- 240,000 a year: two in each of a floor robot's two brush drives.
- Job: a middle step of a three-stage reducer. It takes the drive from a small pinion and passes it on, slower, to a large wheel.
- Datum: own axis; z = 0 is the lower face of its input teeth.
- Driving pinion: 11 teeth, module 0.5, 20°, profile shift +0.35, 11.75 mm away, from z = -0.1 to at least 3.5.
- Driven wheel: 36 teeth, same module, shift -0.35, 11.75 mm away, from z = -3.5 to -0.5.
- Fixed steel pin, 2 mm, greased.
- Thrust faces: 4 mm across at z = 3.2, and up to 4.4 mm across at z = -3.7.
- Load: 0.13 N m on the driven wheel when hair jams the brush.

The centre distance and module leave 36 teeth for the input and 11 for the output, a step of 3.27 to 1. Acetal runs on a greased steel pin without a bush, and one mould forms both rings of teeth.

A jam puts 0.13 / 0.009 = 14.4 N on the small teeth. Over the 3 mm that mesh, with a form factor of 0.3, that is 14.4 / (3 × 0.5 × 0.3) = 32 MPa, which acetal stands for short stalls. The small ring's +0.35 shift all but removes the undercut that 11 teeth would have and thickens their roots. The large ring has the opposite shift, so the centres stay standard.

The bore is 2.12 mm, which leaves 1.2 mm of plastic under the small teeth. Overall length is 6.6 mm between thrust faces 6.9 mm apart.

The pin gate sits 3.3 mm off the axis, in a well 0.6 mm deep. Its stub can therefore never rub on the thrust face.

The part in build123d (millimetres):

```python
"""Brush gear."""

import math
from build123d import *

ADD = Mode.ADD
CUT = Mode.SUBTRACT
DRAFT = 0.7  # degrees
SHIFT, BACKLASH = 0.35, 0.1
PIN_D = 2
BRUSH_STAGE = (0.5, 11, 36)  # three times
GEAR_W = 3
GEAR_GATE, GATE_WELL, GATE_SINK = (3.3, 0), 2.6, 0.6  # pin gates lie beside the thrust faces, or sunk in a well


def sin(angle):
    return math.sin(math.radians(angle))


def cos(angle):
    return math.cos(math.radians(angle))


def polar(r, angle):
    return r * cos(angle), r * sin(angle)


def drafted(sketch, root, tip, draft=DRAFT):
    """Solids from the sketch at height root to height tip, narrowing by the draft."""
    solids = [Solid.extrude_taper(face, (0, 0, abs(tip - root)), draft) for face in sketch.faces()]
    return [Pos(0, 0, root) * (solid if solid.center().Z * (tip - root) > 0 else solid.mirror(Plane.XY)) for solid in solids]


def block(sketch, root, tip, mode=ADD, draft=DRAFT, places=(Location(),)):
    """Feature: a drafted extrusion or pocket, at each place."""
    solids = drafted(sketch, root, tip, draft) if draft else [Solid.extrude(Pos(0, 0, root) * face, (0, 0, tip - root)) for face in sketch.faces()]
    add([place * solid for place in places for solid in solids], mode=mode)


def posts(d, places, root, tip, mode=ADD, draft=DRAFT):
    """Feature: round bosses or cored holes, d across at the tip."""
    high, foot = abs(tip - root), Plane((0, 0, min(root, tip)))
    radii = (d / 2 + high * math.tan(math.radians(draft)), d / 2)[::1 if tip > root else -1]
    solid = Solid.make_cone(*radii, high, foot) if draft else Solid.make_cylinder(d / 2, high, foot)
    add([Pos(*place[:2]) * solid for place in places], mode=mode)


def holes(d, places, z0, z1):
    posts(d, places, z0, z1, CUT, 0)


HERE = [(0, 0)]


def gear_outline(module, teeth, shift, turn=0):
    """Involute teeth of 20 degrees; with turn 0 a tooth points along x."""
    pitch = module * teeth / 2
    base, root, tip = pitch * cos(20), pitch - module * (1.25 - shift), pitch + module * (0.95 + shift)
    involute = lambda r: math.degrees(math.tan(math.acos(base / r)) - math.acos(base / r)) if r > base else 0
    thick = module * (math.pi / 2 + 2 * shift * math.tan(math.radians(20))) - BACKLASH / 2
    half = lambda r: math.degrees(thick / 2 / pitch) + involute(pitch) - involute(r)
    low = max(root, base)
    flank = [low, (low + tip) / 2, tip]
    edges = []
    for k in range(teeth):
        at = turn + 360 * k / teeth
        for side in (-1, 1):
            edges.append(Edge.make_three_point_arc(*[polar(r, at + side * half(r)) for r in flank]))
            if low > root + 0.02:
                edges.append(Edge.make_line(polar(root, at + side * half(low)), polar(low, at + side * half(low))))
        foot = root if low > root + 0.02 else low
        edges.append(Edge.make_line(polar(tip, at - half(tip)), polar(tip, at + half(tip))))
        edges.append(Edge.make_line(polar(foot, at + half(low)), polar(foot, at + 360 / teeth - half(low))))
    return Face(Wire(edges))


def pinion(stage, z0, z1):
    block(gear_outline(stage[0], stage[1], SHIFT), z0, z1, draft=0)


def gear_wheel(stage, z0, z1, gap_at=180):
    block(gear_outline(stage[0], stage[2], -SHIFT, gap_at + 180 / stage[2]), z0, z1, draft=0)


with BuildPart() as gear:
    gear_wheel(BRUSH_STAGE, 0, GEAR_W, 0)
    pinion(BRUSH_STAGE, -3.6, 0)
    holes(PIN_D + 0.12, HERE, -4, GEAR_W)
    posts(GATE_WELL, [GEAR_GATE], GEAR_W, GEAR_W - GATE_SINK, CUT, 5)

result = gear.part
```
